Each blade of a folding propeller swings freely on a pin in the end of the hub's bar. The pin is fitted once, on a hand press, and never removed. Yearly need: 400,000.

Datum: the top of the bar, on the pivot's axis.
- Bar: nylon, 2.0 mm thick, with a 1.45 mm hole and a recess 2.5 mm across and 0.4 mm deep underneath.
- Blade eye: 2.0 mm thick, bore 2.05 mm, lying on the bar. It must stay free, with about 0.1 mm of end play.
- Pull of the blade at full speed: about 9 N sideways, at mid-eye.
- The hub's centre boss stands 2.45 mm from the axis. A fixed boss of the arm passes 3.05 mm above the bar.
- Nothing may stand out below the bar.

Riveting is cheap and permanent, but a plain rivet would clamp the blade. So the pin has a shoulder, 1.9 mm across and 2.1 mm long, that seats on the bar. The press clamps the bar, not the blade: the 2 mm eye keeps 0.1 mm of end play and 0.15 mm in its bore.

The tail is 1.4 mm across and is spread to 2.2 mm in the recess, flush with the bar's underside. The head is 3 mm wide, which holds the eye and stays clear of the boss. At 0.6 mm thick it ends 2.7 mm above the bar, under the passing boss.

The weakest section is the tail at the shoulder. There the blade's pull bends it with 9 N x 1.05 mm = 9.5 N mm, or about 35 MPa.

C10C is soft enough to head and to rivet without cracking. The pins are blackened before fitting.

The part in CadQuery (millimetres):

```python
"""Blade pin."""

import cadquery as cq

HUB_BAR_H = 2
EYE_H = 2
PIN_D, PIN_TAIL_D, PIN_HEAD_D, PIN_HEAD_H = 1.9, 1.4, 3, 0.6
PIN_SET_D, PIN_SET_H = 2.2, 0.4  # the tail as riveted
EYE_PLAY = 0.1


def turned(*corners):
    """A profile of (radius, z) turned about z."""
    return cq.Workplane("XZ").polyline(corners).close().revolve(360, (0, 0, 0), (0, 1, 0))


def pin_profile():
    """A shoulder rivet; z = 0 is its shoulder, on the hub's bar."""
    r, tail, grip, top = PIN_D / 2, PIN_TAIL_D / 2, HUB_BAR_H - PIN_SET_H, EYE_H + EYE_PLAY
    return [
        (0, -HUB_BAR_H),
        (PIN_SET_D / 2, -HUB_BAR_H),
        (PIN_SET_D / 2, -grip),
        (tail, -grip),
        (tail, 0),
        (r, 0),
        (r, top),
        (PIN_HEAD_D / 2, top),
        (PIN_HEAD_D / 2, top + 0.3),
        (PIN_HEAD_D / 2 - 0.4, top + PIN_HEAD_H),
        (0, top + PIN_HEAD_H),
    ]


pin = turned(*pin_profile())

result = pin
```
